This shelf closes the top of a survey drone's payload bay and carries the payload's four fixing lugs. Positions are in mm: x from the centreline, y aft of the nose tip, z up.

- Top face at z 192, between two 3 mm frames centred at y 328.5 and 474.5. Each has slots for 14 mm wide tabs at x ±54.
- Fuselage inside: half width 73.0 at the front frame, 71.1 at the rear.
- Two upright 3 mm plates at x ±38 stand on it, with 14 mm feet at y 354 and 461.
- Lugs hang below on 4 mm pegs at x ±66.3, y 359 and x ±65.6, y 444. Each takes 9 N down (1.2 kg at 3 g, shared by four).
- A 64 mm wide circuit board, its cable lugs, which reach x ±33, and a regulator are fitted from below. Together they occupy y 346 to 465.
- 150 a year.

The loads are small and everything that meets this shelf does so at a face, an edge, a slot or a hole, so it is a flat sheet: 2 mm birch plywood, laser-cut, with no tool to pay for.

It spans the 143 mm between the frames and follows the fuselage's inside, 0.14 mm short of it for the glue, so both long edges can be bonded to the shell. Two tabs at each end pass through the frames and set its height. The plates' feet drop into slots of 3.3 x 14.3 mm, which leaves 0.3 mm for the cut and the glue.

The large opening is 67 x 130 mm, from y 336 to 466. The 64 mm board passes with 1.5 mm on each side, its cable lugs with only 0.5 mm, and the regulator clears the rear edge by 1 mm. The strip between this opening and the feet's slots is only 2.9 mm wide, but the bonded plates stiffen it there.

The lug pegs get 4.3 mm holes, close to the bonded edges, so the payload's pull has a short way to the shell. Two windows of 18 x 59 mm lie outboard of the plates.

CAD program (build123d, mm):

```python
"""Deck. x and y are the brief's; z = 0 is the middle of the sheet, which lies at the brief's z 191."""

import math
from build123d import *

SHELL = 1.0
LEAN = 0.03  # draft of the formed shells at their seam
SHELL_BOND = 0.14
CUT_PLAY = 0.3
PLY, THICK_PLY = 2, 3
NOSE_Z = 159
BODY_ROWS = [(33, 24, 135, 183, NOSE_Z, 2, 2), (60, 35, 123, 200, 160, 2.2, 2.1), (110, 48, 109, 220, 162, 2.6, 2.2), (175, 61, 101, 235, 167, 3, 2.3),
             (260, 71, 99, 243, 178, 3.6, 2.4), (335, 74, 99, 244, 190, 3.9, 2.5), (404, 74, 99, 242, 192, 3.9, 2.5), (475, 72, 99, 236, 189, 3.9, 2.5),
             (595, 61, 100, 221, 172, 3.3, 2.5), (725, 47, 103, 204, 158, 2.8, 2.4), (850, 35, 109, 184, 148, 2.5, 2.3), (920, 29, 114, 172, 144, 2.3, 2.2),
             (960, 26, 117, 183, 146, 2.2, 2), (1030, 21, 122, 183, 149, 2.2, 2), (1085, 15, 128, 168, 147, 2.1, 2), (1110, 10, 133, 158, 145, 2, 2), (1120, 5, 138, 149, 143, 2, 2)]
TUB_ROWS = [(y, half, belly - 4, *rest) for y, half, belly, *rest in BODY_ROWS]
TUB_DRAFT = 0.02
KNOB_Y = (359, 444)
KNOB_Z = 177
FRAME_Y = (113.5, 328.5, 474.5, 576.5, 776.5)
DECK_Z = 192
WEB_X = 38
TAB = 14
DECK_MOUTH = (-33.5, 33.5, 336, 466)
SIDES = (1, -1)  # port, starboard
X, Y, Z = Vector(1, 0, 0), Vector(0, 1, 0), Vector(0, 0, 1)


def at(origin, x=X, z=Z):
    return Location(Plane(Vector(origin), x, z))


def point(place, x=0.0, y=0.0, z=0.0):
    return (place * Pos(x, y, z)).position


def way(place, v):
    return point(place, *v) - place.position


def flip(v):
    return Vector(-v.X, v.Y, v.Z)


def pair(place, across="x"):
    """A port place and its starboard twin, for a piece that is mirrored, or symmetric, across its own x, y or z."""
    x, z = (flip(way(place, v)) * (-1 if across == name else 1) for name, v in (("x", X), ("z", Z)))
    return [place, at(flip(place.position), x, z)]


def row_at(rows, x):
    """The row at x, on curves through the given rows that never overshoot them."""
    k = max(min(sum(r[0] <= x for r in rows), len(rows) - 1), 1) - 1
    rates = [[(v - u) / (b[0] - a[0]) for u, v in zip(a, b)] for a, b in zip(rows, rows[1:])]
    slopes = [rates[0], *([2 * p * q / (p + q) if p * q > 0 else 0 for p, q in zip(a, b)] for a, b in zip(rates, rates[1:])), rates[-1]]
    h = rows[k + 1][0] - rows[k][0]
    t = (x - rows[k][0]) / h
    return [(1 + 2 * t) * (1 - t) ** 2 * a + t * (1 - t) ** 2 * h * p + t * t * (3 - 2 * t) * b + t * t * (t - 1) * h * q
            for a, b, p, q in zip(rows[k], rows[k + 1], slopes[k], slopes[k + 1])]


def stretch(rows, x, column):
    """How much wider than its thickness a wall is in a section, where that column of the rows slopes."""
    return math.hypot(1, row_at(rows, x + 0.5)[column] - row_at(rows, x - 0.5)[column])


def steps(start, end, count):
    return [start + (end - start) * k / count for k in range(count + 1)]


def hoop(rows, y, wall=0.0, count=10, draft=0.0):
    """Points (x, z) on the port half of a rounded section, from belly to back, wall inside the surface."""
    _, half, belly, back, mid, below, above = row_at(rows, y)
    half, belly, back = half - wall * stretch(rows, y, 1), belly + wall * stretch(rows, y, 2), back - wall * stretch(rows, y, 3)
    points = []
    for turn in steps(-math.pi / 2, math.pi / 2, 2 * count):
        n, high = (above, back - mid) if turn > 0 else (below, mid - belly)
        c, s = abs(math.cos(turn)), math.sin(turn)
        r = (c ** n + abs(s) ** n) ** (-1 / n)
        points.append(((half - draft * high * r * abs(s)) * r * c, mid + (high - LEAN * half * r * c) * r * s))
    return points


def half_width(y, z, wall=SHELL + SHELL_BOND, rows=BODY_ROWS, draft=0.0):
    return row_at([(b, a) for a, b in hoop(rows, y, wall, 40, draft)], z)[1]


KNOBS = [p for y in KNOB_Y for p in pair(at((half_width(y, KNOB_Z + 2, 0, TUB_ROWS, TUB_DRAFT) + 0.05, y, KNOB_Z), Y, X))]
LUG_IN = SHELL + 0.5


def flat(sketch, thickness):
    with BuildPart() as piece:
        extrude(sketch, amount=thickness / 2, both=True)
    return piece.part


def box_2d(x0, x1, y0, y1, radius=0.0, mode=Mode.ADD):
    """A rectangle between its edges, in the sketch at hand."""
    with Locations(((x0 + x1) / 2, (y0 + y1) / 2)):
        if radius:
            RectangleRounded(abs(x1 - x0), abs(y1 - y0), radius, mode=mode)
        else:
            Rectangle(abs(x1 - x0), abs(y1 - y0), mode=mode)


def mortise(x, y, wide, long):
    """The edges of a laser-cut slot for a tab of that size."""
    return x - (wide + CUT_PLAY) / 2, x + (wide + CUT_PLAY) / 2, y - (long + CUT_PLAY) / 2, y + (long + CUT_PLAY) / 2


DECK_TABS = (-54, 54)


def shelf(frames, level, thickness, tabs, windows, holes=(), slots=(), wide=None, rows=BODY_ROWS, draft=0.0):
    """A shelf between two frames (y, thickness), as wide as the fuselage's inside or as given"""
    (y0, t0), (y1, t1) = frames
    span = steps(y0 + t0 / 2, y1 - t1 / 2, 6)
    side = [(wide or min(half_width(y, z, rows=rows, draft=draft) for z in (level, level - thickness)), y) for y in span]
    with BuildSketch() as outline:
        with BuildLine():
            for k in SIDES:
                Line((k * wide, span[0]), (k * wide, span[-1])) if wide else Spline(*[(k * x, y) for x, y in side])
            for x, y in (side[0], side[-1]):
                Line((-x, y), (x, y))
        make_face()
        for x in tabs[0]:
            box_2d(x - TAB / 2, x + TAB / 2, y0 - t0 / 2, span[0] + 1)
        for x in tabs[1]:
            box_2d(x - TAB / 2, x + TAB / 2, span[-1] - 1, y1 + t1 / 2)
        for window in windows:
            box_2d(*window, 5, Mode.SUBTRACT)
        for slot in slots:
            box_2d(*slot, mode=Mode.SUBTRACT)
        for x, y, d in holes:
            with Locations((x, y)):
                Circle(d / 2, mode=Mode.SUBTRACT)
    return flat(outline.sketch, thickness)


def between(number):
    return [(y, THICK_PLY) for y in FRAME_Y[number - 1:number + 1]]


WEB_FEET = (354, 461)

slots = [mortise(k * WEB_X, y, THICK_PLY, TAB) for k in SIDES for y in WEB_FEET]
pegs = [(*tuple(point(knob, 0, 0, -LUG_IN - 6))[:2], 4 + CUT_PLAY) for knob in KNOBS]
windows = [DECK_MOUTH, *((k * 46, k * 64, 372, 431) for k in SIDES)]

result = shelf(between(2), DECK_Z, PLY, (DECK_TABS, DECK_TABS), windows, pegs, slots)
```
